The nose cover of our floor robot has an opening at its lower edge that needs filling with a neat panel. The cover is 3 mm thick and curves round the nose at a radius of 627.5 mm. The opening is 76 mm wide and 25 mm high, centred on the nose, open at the bottom, with 4 mm corners at the top. It never has to open, and it should look like one piece with the cover, which is painted ABS. No load apart from mops and the odd shoe. It should sit within 1 mm of the cover's surface everywhere. 200 a year.

First question: must it be curved? Over 76 mm, a 627.5 mm radius bows by 38² / (2 × 627.5) = 1.15 mm. A flat panel can split that, about 0.6 mm below the surface in the middle and 0.6 mm proud at the ends, which keeps inside the 1 mm. So there is no forming.

I rout it from 3 mm ABS, the cover's own thickness, so its edges meet the opening's edges nearly full depth for the glue. ABS also takes the same paint. A laser would melt those edges and give off hydrogen cyanide. The panel is 75.5 mm wide and 24.75 mm high, with 4 mm upper corners. That leaves 0.25 mm at each side and at the top. Panel and opening can each stray by 0.1 mm or more in the cutting, so with a close fit of 0.05 mm a side some panels wouldn't go in. Glue fills the gap, and the paint goes on afterwards. The lower edge has a notch in its middle, 14 mm wide and 3 mm deep; a 2 mm cutter rounds its inner corners to 1 mm, which does no harm.

The model, in build123d:

```python
"""Service flap."""

import math
from build123d import *

CUT = Mode.SUBTRACT


def cos(angle):
    return math.cos(math.radians(angle))


def tan(angle):
    return math.tan(math.radians(angle))


def both(half):
    """A symmetric outline from its right half, which runs from the bottom to the top."""
    return half + [(-u, *rest) for u, *rest in half[::-1]]


def grown(corners, by):
    """An anticlockwise outline of corners (u, v, radius) with every edge moved outward."""
    out = []
    for a, b, c in zip(corners[-1:] + corners[:-1], corners, corners[1:] + corners[:1]):
        e, f = Vector(b[0] - a[0], b[1] - a[1]).normalized(), Vector(c[0] - b[0], c[1] - b[1]).normalized()
        shift = Vector(e.Y + f.Y, -e.X - f.X) * (by / (1 + e.dot(f)))
        r = b[2] if len(b) > 2 else 0
        out.append((b[0] + shift.X, b[1] + shift.Y, max(r + math.copysign(1, e.cross(f).Z) * by, 0.3) if r else 0))
    return out


WALL = 3
FLAP = (76, 25)  # the opening
FLAP_GAP = 0.25  # for glue, at both sides and the top


def edges_of(corners):
    """The lines and arcs of an outline, in order."""
    turns = []
    for a, b, c in zip(corners[-1:] + corners[:-1], corners, corners[1:] + corners[:1]):
        p, r = Vector(b[0], b[1]), b[2] if len(b) > 2 else 0
        e, f = (p - Vector(a[0], a[1])).normalized(), (Vector(c[0], c[1]) - p).normalized()
        half = e.get_angle(f) / 2
        turns.append((p - e * r * tan(half), p + (f - e).normalized() * r * (1 / cos(half) - 1), p + f * r * tan(half)) if r else (p, None, p))
    edges = []
    for (start, middle, end), (following, _, _) in zip(turns, turns[1:] + turns[:1]):
        edges += [Edge.make_three_point_arc(start, middle, end)] if middle is not None else []
        edges += [Edge.make_line(end, following)] if (end - following).length > 1e-6 else []
    return edges


def outline(corners, by=0):
    """The face inside an outline, looking along +z."""
    face = Face(Wire(edges_of(grown(corners, by) if by else corners)))
    return face if face.normal_at().Z > 0 else -face


with BuildPart() as part:
    extrude(outline(both([(FLAP[0] / 2 - FLAP_GAP, -FLAP[1] / 2, 0), (FLAP[0] / 2 - FLAP_GAP, FLAP[1] / 2 - FLAP_GAP, 4)])), amount=WALL)
    with Locations((0, -FLAP[1] / 2)):
        Box(14, 6, 2 * WALL + 2, mode=CUT)

result = part.part
```
